- Four of these hold the rear cover of a facade robot off its frame; 200 a year.
- Frame side: the flat back of a tube 60 deep. An M6 × 75 screw comes through it from the front, over a 1.6 washer.
- Cover side: the inside of a 2.9 plastic wall, parallel to the frame and 112.1 behind it. An M6 × 20 screw comes through it, also over a 1.6 washer.
- The cover weighs about 3 kg, so each post bears 8 N across its end. Someone may lean on it with 200 N along its axis.
- The cover comes off for service. Spray reaches the inside.

The post is a spacer with a thread at each end, so it is sawn from 14 mm round bar to 112.1 mm and tapped. 6061-T6 is light and stands the spray.

Across the end, 8 × 112 = 900 N mm on a section modulus of 269 mm³ is about 3 MPa. The diameter is therefore set by the threads: 14 mm leaves 4 mm of wall round an M6 and a broad face for the plastic to lie on.

From the frame, 75 - 60 - 1.6 = 13.4 mm of screw enters; from the cover, 20 - 2.9 - 1.6 = 15.5 mm. Both threads are 18 mm deep, so neither screw bottoms and the post can go in either way round. More than two diameters of thread suits a screw that is opened at each service.

CAD program (build123d, mm):

```python
"""Cover post."""

from build123d import *

Z = Vector(0, 0, 1)
UP, DOWN = (Align.CENTER, Align.CENTER, Align.MIN), (Align.CENTER, Align.CENTER, Align.MAX)
PITCH = {3: 0.5, 4: 0.7, 5: 0.8, 6: 1, 8: 1.25, 10: 1.5, 12: 1.75}  # ISO metric coarse
FRONT_Y = -25
SEAM_Y = 120
WALL = 2.9
BACK_Y = 2 * SEAM_Y - FRONT_Y
TUBE_H = 60
FRAME_BACK = SEAM_Y + TUBE_H / 2
POST_D = 14
POST_THREAD = 18
POST_L = BACK_Y - WALL - FRAME_BACK


def at(point, axis=Z, across=None):
    """A place whose z runs along axis and whose x runs along across."""
    return Plane(tuple(point), x_dir=across, z_dir=axis).location


def drill(d, depth):
    """A hole into the work from each current place."""
    Cylinder(d / 2, depth, align=DOWN, mode=Mode.SUBTRACT)


def tap(d, depth, pitch=None):
    """A blind thread, drilled three pitches deeper."""
    pitch = pitch or PITCH[d]
    drill(d, depth)
    drill(d - pitch, depth + 3 * pitch)


d = POST_D
length = POST_L
thread = 6
depth = POST_THREAD

with BuildPart() as p:
    Cylinder(d / 2, length, align=UP)
    with Locations(at((0, 0, length)), at((0, 0, 0), -Z)):
        tap(thread, depth)

result = p.part
```
